Two of these vanes sweep the first chamber of an oil-sealed vacuum pump, so we need 2,000 a year. They sit back to back in one slot through the rotor and follow the chamber wall at 1,400 rpm.

Datum is the rotor axis and one end wall of the chamber:

- Rotor: 37.9 mm in diameter, slot 6 mm wide, right through.
- Chamber: 46 mm bore, its centre 4 mm from the rotor axis, 20 mm between iron end walls.
- Springs: two between the vanes, in the slot's middle plane, 5 and 15 mm from the end wall. Each is 2.8 mm in diameter and 25.5 mm long when free. Keep them between 19 and 20.5 mm long all round the turn, for roughly 4 N each.

Gas pushes on the exposed part of a vane with up to 1 bar. The vanes always run in mineral oil, sometimes with water vapour, and must not seize when the pump is warm.

The wall is 8 mm further from the rotor axis on one side than on the other, so each vane slides 8 mm a turn. At 20 mm long it still has almost 12 mm in the slot when fully out. The backs never come closer than 5.2 mm.

Phenolic laminate slides well on oiled iron and is light. It is milled to a plain section 5.94 mm thick, which leaves 0.06 mm in the slot. The length is 19.92 mm, or 0.04 mm free at each end, because warm laminate grows more than the iron round it.

The tip is a full half-round, since the wall meets the vane at up to 11.5° either way.

Two 3 mm bores, 7 mm deep, hold the springs. With those in the facing vane, they guide 14 mm of each spring, so it cannot buckle, and keep it 19.3 to 20.1 mm long. The bores stay inside the rotor, so the section that bends is solid: 0.1 MPa × 8 × 20 mm = 16 N at 4 mm gives about 0.5 MPa.

CAD program (build123d, mm):

```python
"""Long vane.

The origin is the centre of the round tip, not the rotor axis. The vane slides out along +x, and z = 0 is the end wall."""

from build123d import *

CUT = Mode.SUBTRACT
VANE_END = 0.04  # at each end, as warm laminate grows more than iron
LONG = 20
SHORT = 9
SLOT_W = 6
VANE_L = 20
VANE_PLAY = 0.06
SPRING_BORE = 3
SPRING_SEAT = 7
SPRING_PLACES = {LONG: (5, 15), SHORT: (4.5,)}


def holes(places, d, z, depth, plane=Plane.XY):
    """Cylinders that go down from z, to be cut away."""
    return [Solid.make_cylinder(d / 2, depth, Plane(plane.location * Pos(x, y, z - depth))) for x, y in places]


stage = LONG

thickness = SLOT_W - VANE_PLAY
back = Plane((SLOT_W / 2 - VANE_L, 0, 0), (0, -1, 0), (-1, 0, 0))
with BuildPart() as blade:
    with BuildSketch(Plane.XY.offset(VANE_END)):
        Circle(thickness / 2)
        Rectangle(VANE_L - SLOT_W / 2, thickness, align=(Align.MAX, Align.CENTER))
    extrude(amount=stage - 2 * VANE_END)
    add(holes([(0, z) for z in SPRING_PLACES[stage]], SPRING_BORE, 0, SPRING_SEAT, back), mode=CUT)

result = blade.part
```
